Between a servomotor's 89 mm square stator stack and its front shield, a ring is needed to house the end winding and to centre the shield on the stator, whose air gap is only 0.5 mm. The winding's insulator is 81.4 mm across and stands 10.2 mm off the stack's face, and from the other side the shield's spigot enters, 81.93 mm across and 2.2 long. M5 tie screws pass at (-40, 25) from the axis and at each quarter turn, 4 mm spring pins grip at (-40, -25) and (25, -40), and M6 mounting bolts with 10 mm heads must pass outside, 35.4 mm from the axis both ways; the outline is 90 mm square and the number 600 a year.

Length comes first: 10.2 mm of insulator and 2.2 of spigot make 12.4, so 13 mm leaves 0.6 between them. The bore is 82 mm, which clears the insulator by 0.3 all round and lets the spigot sit no more than 0.035 off centre.

That is only worth having if the bore is true to the stator. The ring is therefore bored from thick 6061-T6 tube and milled, with some stock left on the joint face and in the first 2.5 mm of the bore behind it, where the spigot sits. Once it is bonded to the stack with epoxy, that face and that mouth are finished on a mandrel in the stator's own bore. The insulator is then in place and begins 2.8 mm down, where no tool could pass it, so the rest of the bore gets its 82 mm beforehand.

Outside it is 90 mm square. The corners are cut back to 29 mm from the axis with a 6 mm radius, so the bolt heads clear the walls by 1.4; the wall to the bore is still 2.5 mm thick there, and 1.25 mm is left between the relief and the tie screws' holes. The tie screws get 5.5 mm clearance holes, and the pins 4 mm holes that squeeze them.

The part in OpenSCAD (millimetres):

```openscad
// Front ring. Houses the front end winding and centres the front shield; the bore's mouth and the joint face (z = 0) are finished true to the stator's bore.

$fn = 96;

FRAME = 90;
RING_L = 13;
// corner reliefs for the mounting bolts
RELIEF = 29;
RELIEF_R = 6;
RELIEF_EDGE_R = 1;
LEAD = 0.5;  // lead-in chamfers
TIE_X = -40;
TIE_Y = 25;
TIE_HOLE_D = 5.5;
DOWEL_D = 4;
RING_BORE = 82;

eps = 0.01;

QUARTERS = [0, 90, 180, 270];
DOWEL_QUARTERS = [180, 270];  // a quarter turn apart: rings and shields fit the stack one way only


// The body's section, with its four reliefs.
module relieved_square(width) {
    offset(r = -RELIEF_R) offset(delta = RELIEF_R)
        offset(r = RELIEF_EDGE_R) offset(delta = -RELIEF_EDGE_R)
            union() {
                square([width, 2 * RELIEF], center = true);
                square([2 * RELIEF, width], center = true);
            }
}


module bore_with_leads(d, length) {
    rotate_extrude($fn = 360)
        polygon([
            [0, -eps],
            [d / 2 + LEAD + eps, -eps],
            [d / 2, LEAD],
            [d / 2, length - LEAD],
            [d / 2 + LEAD + eps, length + eps],
            [0, length + eps]
        ]);
}


difference() {
    linear_extrude(height = RING_L)
        difference() {
            relieved_square(FRAME);
            for (a = QUARTERS)
                rotate(a) translate([TIE_X, TIE_Y]) circle(d = TIE_HOLE_D);
            for (a = DOWEL_QUARTERS)
                rotate(a) translate([-TIE_X, TIE_Y]) circle(d = DOWEL_D);
        }
    bore_with_leads(RING_BORE, RING_L);
}
```
